Twelve capillary tips dip into liquids carried by a removable tray. Datum: middle of the tray's underside, in mm.

- It drops into a nest of 116.4 x 54.4, 6.4 deep, its corners rounded to 3.2, with one corner cut off by 8.1 at 45°: the one at +X, -Y, with X along the length and Z up. It must seat one way round only.
- The tips stand in a row along the length, 9 apart and 99 overall, each in a 1 mm tube. Raised fully, the tray's underside stops 2.4 below them. Any crosswise position can be reached.
- It holds 20 ml of one liquid and 10 ml each of two others.
- It also holds two strips of twelve 0.2 ml tubes: 9 pitch, 6.1 across, rim 7.8 wide and 1 thick, inner floor 20 below the rim's underside. Tips must clear every floor by 1.
- Parts overhead allow 25.4 above the underside, strips included.
- It is lifted out and washed by hand; contents are salt buffers.
- 300 a year.

The tube strips set the height. Their floors lie 20 mm below the top face and must be 1.4 mm above the underside, so the tray is 21.4 mm high. With the strips' rims it reaches 22.4 mm, under the 25.4 allowed.

Polypropylene stands up to buffers and washing. At 300 a year it is milled from plate.

Three troughs, 104 mm long, leave 2 mm beyond the end tubes. One is 13 mm wide and holds 26.8 ml to the brim; two are 7 mm wide and hold 14.3 ml each. Their floors are 1.4 mm thick, which gives the same 1 mm under the tips. Corners of 3.5 mm radius suit a 7 mm cutter.

The strips hang in 6.3 mm through-holes, in two rows 9 mm apart. The outline is 116 x 54 mm with one corner cut by 8 mm, matching the nest with 0.2 mm of play. It stands 15 mm out of the nest for the fingers.

The model, in CadQuery:

```python
"""Buffer tray."""

import cadquery as cq

CHANNEL_PITCH = 9
CHANNELS = [(k - 5.5) * CHANNEL_PITCH for k in range(12)]
BUFFER = (116, 54, 21.4)
TROUGH_L = 104
BUFFER_KEY = 8  # one corner of tray and nest is cut off, so that the tray seats one way round only
TROUGHS = [(-18, 13), (12, 7), (21, 7)]  # middle and width: separation, wash, park
MARKER_ROWS = (-6, 3)
TROUGH_FLOOR = 1.4

w, h = BUFFER[0] / 2, BUFFER[1] / 2
tray = (
    cq.Workplane("XY")
    .polyline([(-w, -h), (w - BUFFER_KEY, -h), (w, BUFFER_KEY - h), (w, h), (-w, h)])
    .close()
    .extrude(BUFFER[2])
    .edges("|Z")
    .fillet(4)
)

separation, *slots = TROUGHS
depth = BUFFER[2] - TROUGH_FLOOR

y, width = separation
tray = tray.cut(
    cq.Workplane("XY", origin=(0, y, TROUGH_FLOOR))
    .rect(TROUGH_L, width)
    .extrude(depth)
    .edges("|Z")
    .fillet(3.5)
)
for y, width in slots:
    tray = tray.cut(
        cq.Workplane("XY", origin=(0, y, TROUGH_FLOOR))
        .slot2D(TROUGH_L, width)
        .extrude(depth)
    )

# two strips of 0.2 ml tubes
tray = tray.cut(
    cq.Workplane("XY")
    .pushPoints([(x, y) for x in CHANNELS for y in MARKER_ROWS])
    .circle(6.3 / 2)
    .extrude(BUFFER[2])
)

result = tray
```
